A robot's head stands on a round neck that rises through its sloping deck. Drinks spilt on the deck must not run down along the neck to the electronics.

- Neck: upright, 46 mm across, powder coated, doesn't move. A half-round groove, 1 mm wide and 0.5 mm deep, runs down each side over its whole length.
- Deck: plastic, sloping 10 degrees. Its hole leaves 1 mm all round the neck.
- A trim collar covers the place. Inside it there is a height of 6.5 mm and a radius of 30 mm at the top.
- Two of the collar's screw bosses, about 5 mm across, stand on the deck 28 mm left and right of the neck's centre.
- The deck is lowered over the neck with the seal already in place.
- Water, sugar, mild cleaner. 2,000 a year.

A round ring grips unevenly here: a round neck cuts a sloping deck in an ellipse. Soft closed-cell foam evens that out, and closed cells don't soak up drink. A flat ring 4 mm thick, cut on a steel-rule die, is enough. Its own adhesive holds it on the deck.

The bore is 44 mm on a 46 mm neck, so the foam grips with about 1 mm of squeeze and still slides down as the deck is lowered. The outside is 60 mm, just within the collar.

The plain bore alone doesn't seal the neck's two grooves. It bridges them, and the foam can't be trusted to fill their 0.5 mm of depth, so drink could run down there. Before the deck is lowered, both grooves are therefore filled flush with neutral-cure silicone, over 15 mm of height where the seal will sit, and left to cure. The foam then closes on a smooth round. It covers only about 4 mm of each filling, so the height needn't be exact. The price is a step by hand on every neck.

Two notches, 5.6 mm wide, make room for the collar's bosses. They begin 25.2 mm from the centre, while the deck's hole ends at 24 mm. Only 1.2 mm of foam is stuck down there. With the grooves filled, this is the seal's weakest place, and the one to look at in a spill test.

CAD program (build123d, mm):

```python
"""Neck seal. Stuck on the deck cover under the collar, it grips the neck, whose grooves are filled with silicone there."""

from math import cos, radians
from build123d import *

SIDES = (1, -1)  # left, right; the front is -y


def pair(*spots):
    """Each spot, and its mirror image on the right."""
    return [(side * x, *rest) for x, *rest in spots for side in SIDES]


GAP = 0.4
TINY_BOSS_D = 4.8
DECK_SLOPE = 10
NECK_Y = 108
NECK_D = 46
NECK_SEAL = (NECK_D - 2, 60, 4)
NECK_ON_DECK = NECK_Y / cos(radians(DECK_SLOPE))
COLLAR_SCREWS = pair((28, NECK_ON_DECK))
NECK_SEAL_NOTCH = (COLLAR_SCREWS[0][0], NECK_SEAL[1] / 2 + 1, TINY_BOSS_D + 2 * GAP)  # for the collar's bosses: from x, to x, width


def ring(bore, d, low, high):
    with BuildPart() as tube:
        with BuildSketch(Plane.XY.offset(low)):
            Circle(d / 2)
            Circle(bore / 2, mode=Mode.SUBTRACT)
        extrude(amount=high - low)
    return tube.part


(bore, d, t), (start, end, width) = NECK_SEAL, NECK_SEAL_NOTCH
with BuildPart() as seal:
    add(ring(bore, d, 0, t))
    with BuildSketch(), Locations(pair(((start + end) / 2, 0))):
        SlotCenterToCenter(end - start, width)
    extrude(amount=t, mode=Mode.SUBTRACT)

result = seal.part
```
